Please design the seat that holds a vertical thruster in the middle of an underwater vehicle's tunnel.

The thruster is lowered in from above. Its body is 140 mm across, and its flange, 164 across, lands on your top face, which is the datum. Four M6 screws come down through the flange on a 152 circle. Four radial struts, 9.5 thick, tie your part to the tunnel. They stand midway between the screws, and their inner edges lie on a 164 circle from 10 to 80 mm below the datum. All of this is welded, and the weldment moves as it cools, yet the thruster must stand on the tunnel's axis because its blades clear the wall by only 3 mm.

Loads are 380 N of thrust up or down, 19 N·m of torque and 25 kg of thruster. It lives in sea water. Six a year.

Only two surfaces have to be true: the top face and a short bore that centres the thruster. Everything else can follow the weld.

I turn the collar from 6061 tube, 164 mm outside and 90 long, which leaves 10 mm beyond each end of the struts' welds. The centring land is 140.2 mm across and only 25 mm deep. Below it the bore opens through a short taper to 144, so a slightly pulled collar cannot jam the 140 mm body. The land is left 2 mm a side under size and the face 1 mm high. Both are cut, with the threads, down the tunnel after welding.

The four M6 threads are 14 mm deep and sit in the middle of the 12 mm wall at the land. At 380 N they carry under 100 N each, so the screws' size is no concern. A chamfer at the mouth leads the thruster in.

The model, in FreeCAD:

```python
"""Lift collar. Its face and its short land are cut after welding; the rest of the bore stands clear of the housing. z = 0 is the top face, and z runs down the tunnel."""

import FreeCAD as App
import Part
from FreeCAD import Vector

PITCH = {3: 0.5, 4: 0.7, 5: 0.8, 6: 1, 8: 1.25, 10: 1.5, 12: 1.75, 16: 1.5, 30: 2, 36: 2}  # M16, M30 and M36 are fine threads
LIFT_R = 70
COLLAR_R = 82
COLLAR_LENGTH = 90
COLLAR_LAND = 25
COLLAR_RELIEF = 2
COLLAR_BOLT_R = 76


def turn(*points):
    """Revolves an outline of (radius, z) points about Z."""
    wire = Part.makePolygon([Vector(r, 0, z) for r, z in points + points[:1]])
    return Part.Face(wire).revolve(Vector(0, 0, 0), Vector(0, 0, 1), 360)


def hole(d, depth, place):
    """A hole along +Z from a place."""
    return Part.makeCylinder(d / 2, depth, place)


def tapped(d, depth, place):
    """A blind metric thread, its tap drill three pitches deeper."""
    drill = hole(round(d - PITCH[d], 1), depth + 3 * PITCH[d], place)
    return hole(d, depth, place).fuse(drill)


def circle_of(count, r, z, first=0.0):
    """Places on a bolt circle."""
    return [App.Rotation(Vector(0, 0, 1), first + 360 * k / count).multVec(Vector(r, 0, z)) for k in range(count)]


land, clear = LIFT_R + 0.1, LIFT_R + COLLAR_RELIEF
part = turn((land + 1, 0), (COLLAR_R, 0), (COLLAR_R, COLLAR_LENGTH), (clear, COLLAR_LENGTH), (clear, COLLAR_LAND + 2 * COLLAR_RELIEF), (land, COLLAR_LAND), (land, 1))
for place in circle_of(4, COLLAR_BOLT_R, 0):
    part = part.cut(tapped(6, 14, place))

result = part
Part.show(result)
```
